The elbow of a bench robot arm is a motor with a planetary reducer. This part is its fixed half: it holds the motor, the fixed gear teeth and the outer race. Heights are from its seat on the upper arm.

- Upper arm: a drum 58 mm across. Four 4-40 screws rise 4.9 mm past the seat at (23.9, 6.5) from the axis, repeated every 90°. Four keys, 4 wide and 3 high, stand between 23 and 26 mm out, 6.8 mm to the other side.
- Motor below: NEMA 17, pilot 22, four M3 threads on a 31 mm square.
- Three 18-tooth planets, module 0.7, 25°, orbit at radius 11.55, heights 2.5 to 10.1; they need 51 fixed teeth.
- Output ring: 48.4 across, from height 12.4 up (from 10.8 within 18.8 mm of the axis), on 32 balls of 4.5 mm; ball circle 49.2, height 23.6.
- The forearm turns in the plane at height 29. With the arm straight, the 1 mm index mark on its rim stands at 270°; the joint's zero is set there, against a like mark on the body.
- Peak torque 4.2 N m; motor at 60 °C; 50 needed yearly.

Tooth size settles how the motor is held. At module 0.7 the roots of the 51 teeth lie at radius 18.7, and the motor's screws sit at 21.9, outside them. Long M3 × 14 button screws therefore pass down beside the teeth, with their heads on the ledge above, and the floor can be 2.4 mm thin. They enter the motor by 3.7 mm.

The body is a 58 mm drum, 28 high, which stops 1 mm short of the forearm's plane. It is PETG because of the motor's heat, and is printed motor face down with teeth and race upright.

The mounting screws enter from below, where the wall has room for brass heat-set inserts in 4 mm holes. Slots with 0.25 mm of play take the four keys. At 4.2 N m each key carries 4.2 / 0.0245 / 4 = 43 N, about 5 MPa. Behind the race groove 1.9 mm of wall remains.

CAD program (CadQuery, mm):

```python
"""Elbow body. z = 0 is the output face, the plane in which the forearm turns, 29 above the seat on the upper arm."""

import math
import cadquery as cq

INSERT_D, INSERT_L = 4, 5.7
FIT = 0.2  # between printed pieces that push together
EDGE = 0.5  # lead-in and bed chamfers
NEMA_PITCH = 31
MOTOR_PILOT = 22
MOTOR_SCREW_HOLE = 3.4
FIXED_RING = 51
PRESSURE_ANGLE, ADDENDUM, DEDENDUM, BACKLASH = 25, 0.9, 1.2, 0.16
D, MODULE, RACE = 58, 0.7, 49.2
LEDGE, FLOOR, BACK = -18.7, -26.6, -29
LIP = -1  # the body ends this far behind the output face
RUNNING_GAP = 0.4  # each side of the balls' pitch circle
BALL, RACE_Z, RACE_PLAY, RACE_DEPTH = 4.5, -5.4, 0.01, 2.5  # the races are run in on their balls
RACE_ARC, RACE_ROOT, RACE_MOUTH = 2.4, 25, 55  # each flank hugs the ball with this radius, between these angles (8 N on a ball: 57 MPa)
TOOTH_LEAD_IN = 0.6  # modules, at the tooth ends that slide into mesh
MEDIUM_FIXING = (23.9, 6.5)
KEY_INNER, KEY_OUTER, KEY_WIDE, KEY_HIGH, KEY_ASIDE = 23, 26, 4, 3, -6.8  # four on a housing take the body's torque
KEY_PLAY = 0.25
MARK_W, MARK_DEEP, MARK_L = 1, 0.6, 4  # takes a 1 mm blade across the joint's gap
ELBOW_MARK = 270


def polar(r, angle):
    return (r * math.cos(math.radians(angle)), r * math.sin(math.radians(angle)))


def section(*corners):
    """Half a section through the z axis, from (radius, height) corners."""
    return cq.Workplane("XZ").polyline(corners).close()


def turned(*corners):
    return section(*corners).revolve(360, (0, 0, 0), (0, 1, 0))


def tooth_lead_in():
    """Breaks the tips at the upper end of the ring gear's teeth."""
    size = TOOTH_LEAD_IN * MODULE
    tip = MODULE * (FIXED_RING / 2 - ADDENDUM)
    return turned((tip + size, LEDGE), (tip - size, LEDGE), (tip - size, LEDGE - 2 * size))


def ring_gear(teeth):
    """The room in an involute ring gear, with a tooth on +x."""
    involute = lambda a: math.tan(a) - a
    pitch, angle = MODULE * teeth / 2, math.radians(PRESSURE_ANGLE)
    base = pitch * math.cos(angle)
    root, tip = pitch - MODULE * ADDENDUM, pitch + MODULE * DEDENDUM
    thick = (math.pi * MODULE + BACKLASH) / 2
    sides = [
        (r, math.degrees(thick / 2 / pitch + involute(angle) - involute(math.acos(base / r))))
        for r in (root, (2 * root + tip) / 3, tip)
    ]
    step = 360 / teeth
    foot = sides[0][1]
    room = cq.Workplane("XY", origin=(0, 0, FLOOR)).moveTo(*polar(root, step / 2 - foot))
    for k in range(teeth):
        middle = (k + 0.5) * step
        right = [polar(r, middle - a) for r, a in sides]
        left = [polar(r, middle + a) for r, a in sides]
        room = (
            room.threePointArc(right[1], right[2])
            .lineTo(*left[2])
            .threePointArc(left[1], left[0])
            .threePointArc(polar(root, middle + step / 2), polar(root, middle + step - foot))
        )
    return room.close().extrude(LEDGE - FLOOR)


def flank(angle, side=1):
    """A point of the race's section, from the ball's centre, at that angle from the race's plane."""
    offset = polar(BALL / 2 + RACE_PLAY - RACE_ARC, 45)
    arm = polar(RACE_ARC, angle)
    return (offset[0] + arm[0], side * (offset[1] + arm[1]))


RACE_RAMP = math.tan(math.radians(90 - RACE_MOUTH))  # the flanks run out straight at this slope, and the balls go in along it
RACE_APEX = flank(RACE_MOUTH)[1] + flank(RACE_MOUTH)[0] * RACE_RAMP


def race_groove():
    """The body's half of the four-point groove, with arched flanks."""
    return (
        cq.Workplane("XZ", origin=(RACE / 2, 0, RACE_Z))
        .moveTo(0, -RACE_APEX)
        .lineTo(*flank(RACE_MOUTH, -1))
        .threePointArc(flank(45, -1), flank(RACE_ROOT, -1))
        .lineTo(RACE_DEPTH, 0)
        .lineTo(*flank(RACE_ROOT))
        .threePointArc(flank(45), flank(RACE_MOUTH))
        .lineTo(0, RACE_APEX)
        .close()
        .revolve(360, (-RACE / 2, 0, 0), (-RACE / 2, 1, 0))
    )


r = D / 2
body = turned((0, BACK), (r - 0.3, BACK), (r, BACK + 0.3), (r, LIP - EDGE), (r - EDGE, LIP), (0, LIP))

# Outer race, fixed ring gear, motor seat and index mark.
bore = RACE / 2 + RUNNING_GAP
body = body.cut(turned((0, LEDGE), (bore, LEDGE), (bore, LIP - EDGE), (bore + EDGE, LIP), (0, LIP)))
body = body.cut(race_groove())
body = body.cut(ring_gear(FIXED_RING))
body = body.cut(tooth_lead_in())

pilot = (MOTOR_PILOT + FIT) / 2
body = body.cut(turned((0, BACK), (pilot + EDGE, BACK), (pilot, BACK + EDGE), (pilot, FLOOR), (0, FLOOR)))
body = body.cut(
    cq.Workplane("XY", origin=(0, 0, BACK))
    .rarray(NEMA_PITCH, NEMA_PITCH, 2, 2)
    .circle(MOTOR_SCREW_HOLE / 2)
    .extrude(LEDGE - BACK)
)

deep = LIP - MARK_DEEP
over_rim = section(
    (bore - 1, 0),
    (bore - 1, deep),
    (r - 2 * MARK_DEEP, deep),
    (r - MARK_DEEP, deep - MARK_DEEP),
    (r - MARK_DEEP, LIP - MARK_L),
    (r + 1, LIP - MARK_L),
    (r + 1, 0),
)
body = body.cut(over_rim.extrude(MARK_W / 2, both=True).rotate((0, 0, 0), (0, 0, 1), ELBOW_MARK))

insert_hole = (
    cq.Workplane("XY", origin=(0, 0, BACK))
    .center(*MEDIUM_FIXING)
    .circle(INSERT_D / 2)
    .extrude(INSERT_L + 1)
)
keyway = (
    cq.Workplane("XY", origin=(0, 0, BACK))
    .center((KEY_INNER + KEY_OUTER) / 2, KEY_ASIDE)
    .rect(KEY_OUTER - KEY_INNER + 2 * FIT, KEY_WIDE + KEY_PLAY)
    .extrude(KEY_HIGH + FIT)
)
for k in range(4):
    body = body.cut(insert_hole.rotate((0, 0, 0), (0, 0, 1), 90 * k))
    body = body.cut(keyway.rotate((0, 0, 0), (0, 0, 1), 90 * k))

result = body
```
